- Holds a crawler's removable wheel on its axle, and is the only thing a crew undoes to take the wheel off.
- The wheel's adapter ends in a flat ring, 26 mm inside, with a 0.5 mm chamfer at the bore, and 35.7 mm outside. The cap must press on that ring and centre itself in the bore.
- The axle's end lies 15 mm inside the ring's face and has an M6 thread, 16 mm deep.
- The tyre stands 29 mm further out than the ring; nothing may project beyond it or catch on pipe joints.
- Clamp load about 6 kN. Mud and sewage.
- 800 a year, plus spares, as crews lose them.

One central M6 screw makes the quickest wheel change, so the cap is a thick washer that spreads its pull onto the adapter. It is turned from 6061-T6 bar and parted off, which keeps a lost one easy to replace.

The flange is 35 mm across and 6 mm thick. It bears between about 27 and 34.4 mm diameter, roughly 360 mm²: 6,000 / 360 = 17 MPa, which won't mark the adapter.

A 2 mm pilot, 25.92 mm across, enters the bore and centres the cap. It ends 13 mm short of the axle, so all the clamp force goes into the wheel.

The screw is countersunk and lies flush. With a 1.5 mm chamfer round the rim, nothing catches. The cap stands 6 mm out, far inside the tyre's 29.

CAD program (CadQuery, mm):

```python
"""Hub cap."""

import cadquery as cq

CLEAR = {2: 2.4, 2.5: 2.9, 3: 3.4, 4: 4.5, 5: 5.5, 6: 6.6, 8: 9}  # ISO 273
SUNK_HEAD = 2.24  # ISO 10642: head over thread
LEAD_IN = 0.5
SLIP = 0.04  # off the pilot's radius, for a sliding fit
HUB_BOSS_D = 26
CAP_T, CAP_PILOT = 6, 2

result = (
    cq.Workplane("XY")
    .circle(17.5)
    .extrude(CAP_T)
    .faces(">Z").edges().chamfer(1.5)
    .faces("<Z").edges().chamfer(0.3)
    .faces("<Z").workplane()
    .circle(HUB_BOSS_D / 2 - SLIP)
    .extrude(CAP_PILOT)
    .faces("<Z").edges().chamfer(LEAD_IN)
    .faces(">Z").workplane()
    .cskHole(CLEAR[6], 6 * SUNK_HEAD, 90)
)
```
